Design the shaft of a 200 W servo motor that runs at up to 5000 r/min, with 1.91 N m peak torque, 245 N sideways at 15 mm in front of the mounting face and 98 N along the shaft. Measured rearward from the mounting face, the output is a plain 11 h6 round from −30 to −3; a bearing of 12 bore sits at 0.5 to 10.5 and one of 10 bore at 55.2 to 63.2; two rotor cores of 14 bore, pushed on from the rear, fill 16.5 to 46.5. Behind the rear bearing an encoder hub of 8 H6 bore, 7.8 deep, starts at 63.7 on a shim that must be clamped against the bearing's inner ring by an M3 screw on the axis; 40,000 a year.

The seats have to share one axis, so the shaft is turned from C45 bar and then ground between centres. The rear centre is cut in the mouth of the M3 thread. The front one is a cone 3 wide that runs into a pilot hole 1.25 wide and 3.1 deep from the end face, as a centre drill leaves. In a bare cone, 2.6 deep, the point of the grinder's centre could bottom before its flanks seat; the pilot hole clears it by 0.5.

The diameters step down from a 16 mm collar between front bearing and cores. Its two faces stop both, and each piece is pushed on from its own end: cores on 14.025, then a 13 mm neck whose end stops the rear bearing, then 10.005 for that bearing.

The 7.995 stub starts at 62.8, which is 0.4 inside the bearing's rear face, and ends at 70.5, short of the hub's floor at 71.5. The screw therefore clamps hub and shim on the inner ring and never on the shaft.

Undercuts 1 wide and 0.2 deep let the wheel run out at the shoulders. The worst one, in the front journal, sees the rear bearing's 94 N × 49.7 mm / 153 mm³, about 30 MPa, which is low for C45.

The part in CadQuery (millimetres):

```python
"""Shaft."""

import math
import cadquery as cq


def tan(degrees):
    return math.tan(math.radians(degrees))


PILOT_H = 3
REAR_FACE_Z = 63
LEAD_IN = 0.3
FRONT_BEARING, FRONT_BEARING_Z = (12, 32, 10, 18.4), 0.5  # 6201-2RS
REAR_BEARING, BEARING_PROUD = (10, 26, 8, 15.1), 0.2  # 6000-2RS NR; it stands proud of the rear bracket's face, which is at 63
REAR_BEARING_Z = REAR_FACE_Z + BEARING_PROUD - REAR_BEARING[2]
SHEETS = 60
SHEET_T = 0.5
STACK = SHEETS * SHEET_T
STACK_MID = 31.5
STACK_FRONT, STACK_REAR = STACK_MID - STACK / 2, STACK_MID + STACK / 2
CORE_BORE = 14
SHAFT_D, SHAFT_OUT, SHAFT_CHAMFER = 10.995, 30, 0.5
FRONT_JOURNAL_D, REAR_JOURNAL_D = FRONT_BEARING[0] + 0.005, REAR_BEARING[0] + 0.005  # k5
COLLAR_D, CORE_SEAT_D, NECK_D, STUB_D = 16, CORE_BORE + 0.025, 13, 7.995  # the stub centres the disc's hub, H6/g5
COLLAR_Z, STUB_Z, SHAFT_END_Z = FRONT_BEARING_Z + FRONT_BEARING[2], REAR_FACE_Z - 0.2, 70.5
UNDERCUT_W, UNDERCUT_DEPTH = 1, 0.2  # run-outs at the shoulders
CENTRE_D, SHAFT_TAP_DEPTH, SHAFT_DRILL_DEPTH = 3, 7.5, 10
CENTRE_PILOT_D, CENTRE_PILOT_DEPTH = 1.25, 3.1  # clears the point of the grinder's centre; the depth is from the end face


def half_section(points):
    """A profile of (radius, z) points, to be revolved about z."""
    return cq.Workplane("XZ").polyline(points).close()


SHAFT_SEATS = [(SHAFT_D, -SHAFT_OUT, -PILOT_H), (FRONT_JOURNAL_D, -PILOT_H, COLLAR_Z), (CORE_SEAT_D, STACK_FRONT, STACK_REAR + SHAFT_CHAMFER),
               (REAR_JOURNAL_D, REAR_BEARING_Z, STUB_Z), (STUB_D, STUB_Z, SHAFT_END_Z)]
SHAFT_UNDERCUTS = [(d - 2 * UNDERCUT_DEPTH, end - UNDERCUT_W if end < STACK_FRONT else start) for d, start, end in SHAFT_SEATS]


def shaft_profiles(stock=0.0):
    """The two halves of the shaft, each from its end toward the collar, with grinding stock on the seats."""
    output, front, core, rear, stub = [(d + 2 * stock, start, end) for d, start, end in SHAFT_SEATS]
    halves = ([output, front, (COLLAR_D, COLLAR_Z, STACK_FRONT)],
              [(d, end, start) for d, start, end in (stub, rear, (NECK_D, core[2], REAR_BEARING_Z), core, (COLLAR_D, COLLAR_Z + 1, STACK_FRONT))])
    profiles = []
    for half in halves:
        profiles.append([])
        for d, start, end in half:
            lead = SHAFT_CHAMFER if d == output[0] else LEAD_IN
            profiles[-1] += [(d / 2 - lead - stock * (d not in (COLLAR_D, NECK_D)), start),
                             (d / 2, start + math.copysign(lead + stock * (d not in (COLLAR_D, NECK_D)), end - start)), (d / 2, end)]
    return profiles


front, rear = shaft_profiles()
centre, pilot, drill = CENTRE_D / 2, CENTRE_PILOT_D / 2, 2.5 / 2
shaft = half_section([(0, -SHAFT_OUT + CENTRE_PILOT_DEPTH), (pilot, -SHAFT_OUT + CENTRE_PILOT_DEPTH - pilot / tan(60)),
                      (pilot, -SHAFT_OUT + (centre - pilot) / tan(30)), (centre, -SHAFT_OUT), *front[:-1], *rear[-2::-1],
                      (0, SHAFT_END_Z)]).revolve(360, (0, 0, 0), (0, 1, 0))
for d, z in SHAFT_UNDERCUTS:
    shaft = shaft.cut(half_section([(d / 2, z), (d / 2 + 1, z), (d / 2 + 1, z + UNDERCUT_W), (d / 2, z + UNDERCUT_W)])
                      .revolve(360, (0, 0, 0), (0, 1, 0)))
# M3 for the hub's screw, with a centre in its mouth
tapped, drilled = SHAFT_END_Z - SHAFT_TAP_DEPTH, SHAFT_END_Z - SHAFT_DRILL_DEPTH
shaft = shaft.cut(half_section([(0, SHAFT_END_Z), (2, SHAFT_END_Z), (1.5, SHAFT_END_Z - 0.5 / tan(30)), (1.5, tapped), (drill, tapped),
                                (drill, drilled + drill / tan(70)), (0, drilled)])
                  .revolve(360, (0, 0, 0), (0, 1, 0)))

result = shaft
```
